Main body of a welding robot's wrist, hung from one side at the far end of the arm. Datum: where the bend axis (sideways) crosses the twist axis (down).

- Bend reducer, 62 to the side: 70 mm pilot, sixteen M3 threads on a 62 circle, 3 mm pin. Its fixed case, 78 mm across, starts at 70. The forearm's cast face is at 72 and may stray 1.5.
- Drive shaft parallel to the twist axis, 45 to the side, in a 23 mm cartridge from 71 to 19 below. Its mitre gears need that bore to run on to 13 above, and a 24 mm bore along the bend axis.
- On the twist axis: 62 mm gear below 71, driven by a 32 mm pinion on the drive shaft; bearing 62 × 6 above it, then a 52 × 7 seal and a turning 40 mm sleeve.
- Cap at 88 below: 98 mm spigot, six M4 on a 106 circle.
- To set the bend encoder, a gauge bridges a 6 mm hole in the forearm, 52 from the bend axis, and a 6.35 mm notch in this body's rim.
- A 20 mm torch cable comes in through the datum and turns down into the sleeve; from 40 below upward, keep 25 mm from its axis.

Peak torques: bend 63 N m, twist 25 N m. Gears run in grease. 300 yearly.

Every gram here loads all the joints behind it, so the body is aluminium, A356. I sand-cast it solid, parted through both axes and fed through the cap face. The bores are all machined, in four set-ups, because they must line up with each other.

It is a drum of 57 mm radius with a cheek up one side. The cheek's back is at 68 mm, 4 mm from the forearm, which leaves 2.5 if the casting strays. The reducer's fixed case is nearer, 2 mm away, but it is machined and doesn't stray.

Only ten of the sixteen reducer screws are used, five in front and five behind. The other six lie behind the post that holds the drive shaft, where no key reaches them. At peak, 63 / 0.031 = 2.0 kN, or 0.2 kN a screw, which friction holds; a pin sets the angle.

A 37 mm post round the 23 mm bore leaves 7 mm of wall and stays 26.5 mm from the cable's axis. Grease goes in at the top of the post and out beside the lower gears, through M6 plugs.

The model, in FreeCAD:

```python
"""Wrist body."""

from math import asin, atan2, cos, degrees, dist, pi, radians, sin, tan

import FreeCAD as App
import Part
from FreeCAD import Vector

DRAFT = 1.0  # sand castings
STOCK = 3  # machining stock on castings
LEAD_IN = 0.5
TIGHT = 0.02  # comes off a hole that a pin or bearing is pressed into
ZERO_NOTCH = 6.35
TWIST_SLEEVE_D = 40
BEAM_Y = 72
WRIST_GAP = 4  # to the beam's cast face, which strays 1.5
BEND_OUTPUT_Y = 62
TWIST_MODULE, TWIST_PINION, TWIST_GEAR, TWIST_GEAR_Z = 1, 30, 60, -82
OFFSET_Y = TWIST_MODULE * (TWIST_PINION + TWIST_GEAR) / 2
WRIST_R, WRIST_TOP, WRIST_SEAM, WRIST_BACK = 57, -48, -88, BEAM_Y - WRIST_GAP
PITCH = {3: 0.5, 4: 0.7, 5: 0.8, 6: 1.0, 8: 1.25, 10: 1.5, 12: 1.75, 16: 2.0}
CLEAR = {3: 3.4, 4: 4.5, 5: 5.5, 6: 6.6, 8: 9, 10: 11, 12: 13.5}
BEND_OUTPUT_D, BEND_OUT_CIRCLE, BEND_OUT_COUNT = 70, 62, 16  # SHF-20 class
CENTRE = (0, 0)


def spot(axis, level, at=CENTRE):
    """The point at a level along an axis; at is (x, z) for y and (x, y) for z."""
    u, v = at
    return Vector(u, level, v) if axis == "y" else Vector(u, v, level)


def polar(radius, angle, about=CENTRE):
    return about[0] + radius * cos(radians(angle)), about[1] + radius * sin(radians(angle))


def ring(diameter, count):
    return [polar(diameter / 2, 360 * k / count) for k in range(count)]


def corners(*points):
    """An outline from a counter-clockwise polygon (u, v, corner radius).

    An outline is the list of circles (u, v, r) that it wraps; r is negative at a hollow corner."""
    circles = []
    for k, (u, v, r) in enumerate(points):
        before, after = points[k - 1], points[(k + 1) % len(points)]
        heading = atan2(v - before[1], u - before[0])
        swing = (atan2(after[1] - v, after[0] - u) - heading + pi) % (2 * pi) - pi
        r = r if swing > 0 else -r
        circles.append((*polar(r / cos(swing / 2), degrees(heading + swing / 2) + 90, (u, v)), r))
    return circles


def oblong(u0, u1, v0, v1, r=0):
    return corners((u0, v0, r), (u1, v0, r), (u1, v1, r), (u0, v1, r))


def grown(outline, by):
    return [(u, v, r + by) for u, v, r in outline]


def tangents(outline):
    """The direction, in degrees, from each circle's centre to where the outline leaves it."""
    pairs = zip(outline, outline[1:] + outline[:1])
    return [degrees(atan2(b[1] - a[1], b[0] - a[0]) - asin((b[2] - a[2]) / dist(a[:2], b[:2]))) - 90 for a, b in pairs]


def profile(axis, level, outline):
    """The face inside an outline, square to an axis: arcs joined by tangent lines."""
    leave, edges = tangents(outline), []
    for k, (u, v, r) in enumerate(outline):
        nu, nv, nr = outline[(k + 1) % len(outline)]
        if r:
            swing = (leave[k] - leave[k - 1]) % 360 - (360 if r < 0 else 0)
            places = [spot(axis, level, polar(r, leave[k - 1] + swing * t, (u, v))) for t in (0, 0.5, 1)]
            edges.append(Part.Arc(*places).toShape())
        start = spot(axis, level, polar(r, leave[k], (u, v)))
        end = spot(axis, level, polar(nr, leave[k], (nu, nv)))
        edges.append(Part.LineSegment(start, end).toShape())
    return Part.Face(Part.Wire(edges))


def prism(axis, start, end, outline):
    """An outline extruded along an axis."""
    return profile(axis, start, outline).extrude(spot(axis, end - start))


def revolved(outline):
    """An outline in (radius, z), revolved about z."""
    return profile("y", 0, outline).revolve(Vector(0, 0, 0), Vector(0, 0, 1), 360)


def tap_drill(size):
    return round(size - PITCH[size] + 0.01, 1)


def seam_groove(mouth, floor, size, at):
    """What a slitting saw takes as its centre follows an arc through three places."""
    centres = [spot("z", mouth, place) for place in at]
    reach = [Vector(c.x, c.y, 0).normalize() * (size / 2) for c in centres]
    inner = [c - r for c, r in zip(centres, reach)]
    outer = [c + r for c, r in zip(centres, reach)]
    first = centres[0] + Vector(reach[0].y, -reach[0].x, 0)
    last = centres[2] + Vector(-reach[2].y, reach[2].x, 0)
    arcs = [
        Part.Arc(outer[0], outer[1], outer[2]),
        Part.Arc(outer[2], last, inner[2]),
        Part.Arc(inner[2], inner[1], inner[0]),
        Part.Arc(inner[0], first, outer[0]),
    ]
    return Part.Face(Part.Wire([arc.toShape() for arc in arcs])).extrude(Vector(0, 0, floor - mouth))


def cutters(kind, name, axis, mouth, floor, size, at=(CENTRE,)):
    """The solids that one machined feature takes away."""
    if kind == "seam":
        return [seam_groove(mouth, floor, size, at)]
    if isinstance(size, list):
        return [prism(axis, mouth, floor, size)]
    depth, r = abs(mouth - floor), size / 2
    wall = [(0, -depth), (r, -depth), (r, 0)]
    if kind == "fit":
        wall[2:] = [(r, -LEAD_IN), (r + LEAD_IN, 0)]
    if kind in ("tap", "pin"):
        core, deep = (tap_drill(size) / 2, depth + 2 * PITCH[size]) if kind == "tap" else (r - 0.1, depth + 1)
        wall[:1] = [(0, -deep - core * tan(radians(20))), (core, -deep), (core, -depth)]
    tool = revolved([(*p, 0) for p in [*wall, (0, 0)]])
    turn = App.Rotation(Vector(0, 0, 1), spot(axis, 1 if mouth > floor else -1))
    return [tool.transformed(App.Placement(spot(axis, mouth, place), turn).toMatrix()) for place in at]


def features(cuts):
    return [tool for cut in cuts for tool in cutters(*cut)]


def zero_notch(axis, mouth, floor, radius, angle):
    """A notch in a rim, down to a radius."""
    return ("notch", "zero notch", axis, mouth, floor, [(*polar(radius + ZERO_NOTCH / 2 + out, angle), ZERO_NOTCH / 2) for out in (0, 10)])


OFFSET = (0, OFFSET_Y)
WRIST_PLAN = [(0, 0, WRIST_R), (*OFFSET, 23)]
WRIST_SCREWS = [polar(BEND_OUT_CIRCLE / 2, side + 22.5 * k) for side in (0, 180) for k in range(-2, 3)]
OUTPUT_DOWEL = polar(BEND_OUT_CIRCLE / 2, -180 / BEND_OUT_COUNT)  # midway between two output bolts
WRIST_SCREW_Y = BEND_OUTPUT_Y - 13
CAP_SCREWS = ring(106, 6)
CAP_SPIGOT = 98
TWIST_ROOM_Z, DRUM_SEAM_Z, SEAM_SAW = TWIST_GEAR_Z + 11, -78, 40
SPACER_D = 23
SPACER_LOCK = (0, -44)
OFFSET_TOP, WRIST_OUTLET = 47, (14, -76)
WRIST_CUTS = [
    ("face", "back", "y", WRIST_BACK + STOCK + 1, WRIST_BACK, oblong(-60, 60, -94, 60, 10)),
    ("fit", "output pilot", "y", WRIST_BACK, BEND_OUTPUT_Y, BEND_OUTPUT_D),
    ("bore", "mitre room", "y", BEND_OUTPUT_Y, OFFSET_Y + 1, 24),
    ("drill", "output screws", "y", BEND_OUTPUT_Y, OFFSET_Y - 2, CLEAR[3], WRIST_SCREWS),
    ("pin", "output dowel", "y", BEND_OUTPUT_Y, BEND_OUTPUT_Y - 5, 3, [OUTPUT_DOWEL]),
    zero_notch("y", WRIST_BACK, WRIST_BACK - 6, 45, 0),
    ("thread", "spacer lock", "y", WRIST_BACK, OFFSET_Y + 9, 5, [SPACER_LOCK]),
    ("tap", "grease outlet", "y", WRIST_BACK, WRIST_BACK - 8, 6, [WRIST_OUTLET]),  # beside the spur pair
    ("drill", "grease way", "y", WRIST_BACK, OFFSET_Y + 5, 4, [WRIST_OUTLET]),
    ("sink", "screw seats", "y", OFFSET_Y - 2, WRIST_SCREW_Y, 6, WRIST_SCREWS),
    ("face", "cap face", "z", WRIST_SEAM - STOCK, WRIST_SEAM, oblong(-64, 64, -64, 76, 10)),
    ("fit", "cap pilot", "z", WRIST_SEAM, WRIST_SEAM + 4, CAP_SPIGOT),
    ("bore", "gear room", "z", WRIST_SEAM + 4, TWIST_ROOM_Z, 72),
    ("bore", "pinion room", "z", WRIST_SEAM, TWIST_ROOM_Z, 35, [OFFSET]),
    ("fit", "seat of bearing 6710", "z", TWIST_ROOM_Z, TWIST_ROOM_Z + 6, 62 - TIGHT),
    ("bore", "relief", "z", TWIST_ROOM_Z + 6, TWIST_ROOM_Z + 7, 57),
    ("fit", "seal seat", "z", TWIST_ROOM_Z + 7, TWIST_ROOM_Z + 14, 52),
    ("bore", "sleeve way", "z", TWIST_ROOM_Z + 14, WRIST_TOP + 9, TWIST_SLEEVE_D + 2),
    ("fit", "spacer seat", "z", TWIST_ROOM_Z, 13, SPACER_D, [OFFSET]),
    ("tap", "cap screws", "z", WRIST_SEAM, WRIST_SEAM + 10, 4, CAP_SCREWS),
    ("seam", "upper seam", "z", DRUM_SEAM_Z, DRUM_SEAM_Z + 1, SEAM_SAW, [polar(WRIST_R - 0.8 + SEAM_SAW / 2, angle) for angle in (155, 270, 25)]),
    ("tap", "grease inlet", "z", OFFSET_TOP, OFFSET_TOP - 8, 6, [OFFSET]),  # over the mitre gears, through the open bearings to the spur pair
    ("drill", "grease way", "z", OFFSET_TOP, 13, 4, [OFFSET]),
]


def wrist_cheek():
    """The plate behind the drum, drafted both ways from a parting plane at x = 0."""
    front, back = OFFSET_Y + 2, WRIST_BACK + STOCK
    cheek = prism("y", WRIST_BACK + 10, front, [(0, 0, 48), (-41, -74, 7), (0, -76, 7), (41, -74, 7)])
    cheek = cheek.makeFillet(6, [e for e in cheek.Edges if abs(e.CenterOfMass.y - front) < 0.001])
    lean = 60 * tan(radians(DRAFT))
    near, far = front + 0.5, back
    points = [(0, near), (60, near + lean), (60, far - lean), (0, far), (-60, far - lean), (-60, near + lean), (0, near)]
    mould = Part.Face(Part.makePolygon([spot("z", -100, p) for p in points])).extrude(Vector(0, 0, 160))
    return cheek.common(mould)


def wrist_casting():
    drum = revolved(corners((0, WRIST_SEAM - STOCK, 0), (WRIST_R, WRIST_SEAM - STOCK, 0), (WRIST_R, WRIST_TOP, 3), (48, WRIST_TOP + 1, 1), (46, WRIST_TOP + 4, 2), (0, WRIST_TOP + 8, 0)))
    skirt = prism("z", WRIST_SEAM - STOCK, WRIST_TOP - 6, grown(WRIST_PLAN, -0.2))
    boss = revolved(corners((0, OFFSET_Y - 2.5, 0), (40, OFFSET_Y, 3), (42, OFFSET_Y + 6, 0), (0, OFFSET_Y + 6, 0)))
    boss = boss.rotated(Vector(0, 0, 0), Vector(0, 0, 1), -90).rotated(Vector(0, 0, 0), Vector(1, 0, 0), -90)
    post = revolved(corners((0, WRIST_TOP - 5, 0), (18.5, WRIST_TOP - 5, 0), (18.5, OFFSET_TOP - 1, 2), (0, OFFSET_TOP, 0)))
    post = post.translated(spot("z", 0, OFFSET))
    return drum.multiFuse([wrist_cheek(), skirt, boss, post]).removeSplitter()


result = wrist_casting().cut(features(WRIST_CUTS)).removeSplitter()
Part.show(result)
```
